Inside a hoist's switch box a limit switch has a plunger that moves 6 mm each way against 30 N, and this piece connects it to a rod outside. Measured along the plunger's axis from its middle, the plunger ends at 9 mm with an M5 hole 10 mm deep, the end of the switch's case has an 8.2 mm hole from 15 to 18 mm, the box wall has an 8.5 mm hole and ends at 26 mm, and the rod's M10 leg crosses the axis at right angles at 73 mm, with a thin nut on either side to clamp whatever it passes through. Splashes reach the outside; 2000 a year.

The job is a link with a thread at one end and an eye at the other, all on one axis, so I turn it from free-cutting bar and zinc it. The M5 end is 8 mm long. At its relief, 3.8 mm across, 30 N makes only 2.6 MPa. The stem is 8 mm thick and runs through the switch's case with 0.1 mm to spare all round, and through the wall with 0.25 mm; outside the wall it has a 12 mm collar. The head is 18 mm in diameter and is milled to two flats 10 mm apart, so that the nuts bear squarely. A 10.5 mm cross hole lets the rod's leg through freely and leaves 3.75 mm of metal on each side, which thins to 2.2 mm at the flats, where the round head is narrower. The leg can be shifted in the hole before the nuts are tightened, so the plunger isn't forced sideways.

CAD program (build123d, mm):

```python
"""Rod eye. It screws into the switch's plunger; two nuts clamp its flats on the bent end of the limit rod."""

from build123d import *

RUN_OUT = {0.8: (1.3, 0.6), 1.5: (2, 1.1), 2: (3, 1.4), 3: (4, 2)}  # width and depth of the relief of a thread, by its pitch
CUT = Mode.SUBTRACT
SHELL_END = 220
FLANGE_T = 12
CASING_END = SHELL_END + FLANGE_T
ROD_D = 10
ROD_ENDS = (-284, 206)
ROD_EYE_D = 18
ROD_EYE_FLATS = 10
MAIN = (0, 0)
SWITCH_AT = 150
LIMIT_SWITCH_X = 25
ROD_EYE_AT = ROD_ENDS[0] + CASING_END + SWITCH_AT - LIMIT_SWITCH_X
PLUNGER_END = 9
FLIP = Rot(0, 180, 0)
UPRIGHT = Rot(-90, 0, 0)


def outline(*corners):
    """A polygon; a third number rounds that corner."""
    with BuildSketch(mode=Mode.PRIVATE) as sketch:
        Polygon(*[corner[:2] for corner in corners], align=None)
        for x, y, radius in [corner for corner in corners if len(corner) == 3]:
            fillet(sketch.vertices().sort_by_distance((x, y, 0))[0], radius)
    return sketch.sketch


def half_section(*corners):
    """Radii and stations of a piece that is round about z."""
    return Plane.XZ * outline(*corners)


def shaft_section(start, *steps, edge=0.8):
    """The half section of a stepped shaft with chamfered ends. A step is a diameter and the station where it ends;
    a seat or thread adds the width and depth of the relief at its shoulder, and has a lead-in at its other end.
    One more number rounds the roots of its shoulders."""
    corners, radii = [(0, start)], [0, *[step[0] / 2 for step in steps], 0]
    for (_, end, *more), before, r, after in zip(steps, radii, radii[1:], radii[2:]):
        relief, root = (more[:2], more[2:]) if len(more) > 1 else ([], more)
        for at, way, beside in ((start, 1, before), (end, -1, after)):
            if relief and beside > r:
                corners += [(r - relief[1], at, *root), (r - relief[1], at + way * relief[0]), (r, at + way * sum(relief))][::way]
            elif not beside or relief and r - beside > edge:
                corners += [(r - edge, at), (r, at + way * edge)][::way]
            else:
                corners.append((r, at, *root) if beside > r else (r, at))
        start = end
    return half_section(*corners, (0, start))


def boss(d, start, end, at=(MAIN,), mode=Mode.ADD):
    """Round bosses between two stations, at points or places."""
    with Locations(*at), Locations((0, 0, (start + end) / 2)):
        Cylinder(d / 2, end - start, mode=mode)


def bore(d, start, end, at=(MAIN,)):
    boss(d, start, end, at, CUT)


r, eye = ROD_EYE_D / 2, Pos(0, 0, ROD_EYE_AT) * UPRIGHT
with BuildPart() as part:
    revolve(shaft_section(PLUNGER_END - 8, (5, PLUNGER_END, *RUN_OUT[0.8]), (8, ROD_EYE_AT - 30), (12, ROD_EYE_AT - 22), (8, ROD_EYE_AT - r),
                          (ROD_EYE_D, ROD_EYE_AT + r), edge=0.5), Axis.Z)
    bore(2 * ROD_EYE_D, ROD_EYE_FLATS / 2, ROD_EYE_D, [eye, eye * FLIP])
    bore(ROD_D + 0.5, -r, r, [eye])

result = part.part
```
